- Presses sheet onto a shear's table beside the cut, and keeps fingers out.
- Datum, bar raised: x from the eccentric's axis, height from the table, depth from the guide pads in front.
- Eccentric: 1.5 kN down onto a pad 64 x 18 x 8, its face 61.5 up; M5 screws at x ±23. It must grip sheets from 100 to 1000 wide, also at the ends.
- Guide keys: 8 wide, standing out 3, 20 to 60 up, at x -289 and 169.
- Shoulder screws: 10 x 10, heads 16; x -313, 23 up, and x 191, 31 up.
- Spring lugs: 36 wide, x ±126, underside 45 up; M8 studs pull the bar up through them.
- Below: a 4 mm rubber sole; opening under it at most 8. Travel 8.
- Room: x -405 to 605, depth 25.
- 300 yearly.

One push near the middle has to hold a sheet at its ends. A straight bar would bend and lift there. The underside is therefore hollow by 1.4 over its 990 length: the ends land first, and the eccentric bends the bar toward flat.

**Section.** It is 52 x 20 mild steel flat, stiff yet able to bend. Resting on its ends, it carries 0.6 kN at the right one. At the right stud, 467 from that end, this makes 280 Nm and about 120 MPa, half of yield.

**Cut-outs.** Two notches, 48 wide, clear the spring lugs by 6 on each side and 2 below. A shallower one sinks the pad flush with the top.

**Guiding.** The keyways are open at the top, so the keys can run out as the bar sinks. Their 0.2 of play lets it tilt onto a narrow strip. Stepped slots take the shoulder screws and hide their heads.

Top, hollow, notches and slots are milled in one holding.

The part in OpenSCAD (millimetres):

```openscad
// Clamp bar. Origin: in its front lower edge, at the table's middle.

$fn = 96;
EPS = 0.01;

TABLE_H = 750;
BAR_LEFT = -390;
BAR_RIGHT = 600;
BAR_H = 52;
BAR_T = 20;
BAR_LIFT = 5.5;
BAR_CAMBER = 1.4;  // the underside is hollow: its ends land first, and the eccentric bends it toward flat
BAR_CAMBER_R = pow(BAR_RIGHT - BAR_LEFT, 2) / 8 / BAR_CAMBER + BAR_CAMBER / 2;
BAR_CAMBER_STEPS = 48;
SOLE_H = 4;
BAR_Z = TABLE_H + BAR_LIFT + SOLE_H;
BAR_GUIDES = [[-306, 773], [198, 781]];
BAR_MITRE = 22;
BAR_SLOTS = [[11, -EPS], [18, 9.6]];  // width and floor of each step
BAR_SLOT_L = BAR_LIFT + 3;
BAR_KEY_XS = [-282, 176];
BAR_KEY_W = 8;
BAR_KEYWAY_W = BAR_KEY_W + 0.2;  // the play lets the bar rock onto a narrow sheet
BAR_KEYWAY_L = 45;
BAR_KEYWAY_DEEP = 3.3;
CAM_X = 7;
CAM_PAD_L = 64;
CAM_PAD_T = 8;
CAM_PAD_SCREWS = [-23, 23];
CAM_PAD_TAP_DEEP = 12;
CAM_PAD_SEAT = BAR_H - CAM_PAD_T;
STUD_XS = [CAM_X - 126, CAM_X + 126];
NOTCH_W = 48;  // in the bar, for the spring lugs
NOTCH_FLOOR = 793;
NOTCH_R = 5.5;
NOTCH_Z = NOTCH_FLOOR - BAR_Z;
BAR_TAP_DEEP = 17;
PITCH = [[5, 0.8], [8, 1.25]];

// Extrudes an outline in x and z to the rear, from the given y.
module at_y(y, t) {
    translate([0, y + t, 0])
        rotate([90, 0, 0])
            linear_extrude(t)
                children();
}

module drill(d, depth) {
    translate([0, 0, -depth])
        cylinder(d = d, h = depth + EPS);
}

// A blind thread, with the core drilled two pitches deeper.
module tap(d, depth) {
    pitch = lookup(d, PITCH);
    drill(d, depth);
    drill(round(10 * (d - pitch)) / 10, depth + 2 * pitch);
}

// An upright slot between the centres of its round ends.
module slot(width, low, high) {
    hull()
        for (z = [low, high])
            translate([0, z])
                circle(d = width);
}

// A room that is open at the top, with rounded lower corners.
module notch(half, floor_z) {
    hull() {
        for (side = [-1, 1])
            translate([side * (half - NOTCH_R), floor_z + NOTCH_R])
                circle(NOTCH_R);
        translate([-half, BAR_H])
            square([2 * half, 10]);
    }
}

// The rooms for the two spring lugs, and the cam pad's seat.
module bar_notches() {
    for (x = STUD_XS)
        translate([x, 0])
            notch(NOTCH_W / 2, NOTCH_Z);
    translate([CAM_X, 0])
        notch(CAM_PAD_L / 2 + NOTCH_R + 0.5, CAM_PAD_SEAT);
}

// The height of the hollow underside at x.
function camber_z(x) =
    sqrt(pow(BAR_CAMBER_R, 2) - pow(x - (BAR_LEFT + BAR_RIGHT) / 2, 2))
    - BAR_CAMBER_R + BAR_CAMBER;

module bar_outline() {
    underside = [
        for (i = [0 : BAR_CAMBER_STEPS])
            let (x = BAR_LEFT + (BAR_RIGHT - BAR_LEFT) * i / BAR_CAMBER_STEPS)
                [x, i == 0 || i == BAR_CAMBER_STEPS ? 0 : camber_z(x)]
    ];
    polygon(concat(underside, [
        [BAR_RIGHT, BAR_H - BAR_MITRE],
        [BAR_RIGHT - BAR_MITRE, BAR_H],
        [BAR_LEFT, BAR_H]
    ]));
}

module bar() {
    difference() {
        at_y(0, BAR_T)
            difference() {
                bar_outline();
                bar_notches();
            }
        for (x = STUD_XS)
            translate([x, BAR_T / 2, NOTCH_Z])
                tap(8, BAR_TAP_DEEP);
        for (x = CAM_PAD_SCREWS)
            translate([CAM_X + x, BAR_T / 2, CAM_PAD_SEAT])
                tap(5, CAM_PAD_TAP_DEEP);
        // Two keyways that are open at the top
        at_y(-EPS, BAR_KEYWAY_DEEP + EPS)
            for (x = BAR_KEY_XS)
                translate([x, BAR_H])
                    slot(BAR_KEYWAY_W, BAR_KEYWAY_W / 2 - BAR_KEYWAY_L, BAR_KEYWAY_L - BAR_KEYWAY_W / 2);
        // Stepped slots for the screws that keep it on the beam
        for (step = BAR_SLOTS)
            at_y(step[1], BAR_T)
                for (guide = BAR_GUIDES)
                    translate([guide[0], guide[1] - BAR_Z])
                        slot(step[0], 0, BAR_SLOT_L);
    }
}

bar();
```
